- Three identical pieces lie stacked under the 350 W heater of a small vacuum pump and keep its heat from escaping downward. 1,200 a year.
- Datums: the pump's axis and the flat underside of the heater's clamp plate, 76 mm across. The heater runs near 360 °C.
- The bottom cover lies 18.5 mm below the plate and carries the stack. Its two spacer tubes, 6 mm in diameter, stand 25 mm either side of the axis, square to the lead direction.
- On the axis hang 12.5 mm disc springs, nuts 11.5 mm across corners and a stud, down to 16 mm.
- Two heater leads come down through a 16 mm hole centred 28 mm out, turn outward and leave through the shell 11.3 mm below the plate. They are already connected when the stack goes in from below.
- The shell's bore is 86.3 mm, but two rivet heads reach in to 41.2 mm from the axis.

The stack has to fill 18.5 mm beside a 360 °C heater and go in past leads that are already wired. Ceramic fibre board bears that heat. A flat outline can be laser cut from 6 mm sheet, so 1,200 a year need no tooling.

Three layers make 18 mm. The 0.5 mm left over lets the spacer tubes, not the soft fibre, take the cover's screws. At about 0.1 W/mK and 300 K across, the stack passes 0.1 × 0.0046 m² × 300 / 0.018 m = 8 W of the 350 W.

The disc is 81 mm across. It reaches 2.5 mm past the edge of the 76 mm plate and still passes the rivet heads with 0.7 mm to spare. The 14 mm centre hole clears the disc springs by 0.75 mm. Two 6.5 mm holes take the spacer tubes.

The lead opening is a 16 mm slot that runs out through the rim. A closed hole could not be pushed up past leads that leave sideways through the shell.

CAD program (build123d, mm):

```python
"""Insulation, one layer of three. The pump's axis is z and the leads leave towards -x.
z = 0 is the layer's underside, which lies 6.5, 12.5 or 18.5 mm below the clamp plate."""

from build123d import *

SHELL_PLAY = 0.5
LEAD_R = 28
LEAD_WAY = 16
FELT_D = 81
FELT_BORE = 14
FELT_T = 6
LID_SCREWS = [(0, -25), (0, 25)]
LID_SPACER_D = 6

with BuildPart() as p:
    with BuildSketch():
        Circle(FELT_D / 2)
        Circle(FELT_BORE / 2, mode=Mode.SUBTRACT)
        SlotCenterPoint((-FELT_D / 2, 0), (-LEAD_R, 0), LEAD_WAY, mode=Mode.SUBTRACT)
        with Locations(*LID_SCREWS):
            Circle((LID_SPACER_D + SHELL_PLAY) / 2, mode=Mode.SUBTRACT)
    extrude(amount=FELT_T)

result = p.part
```
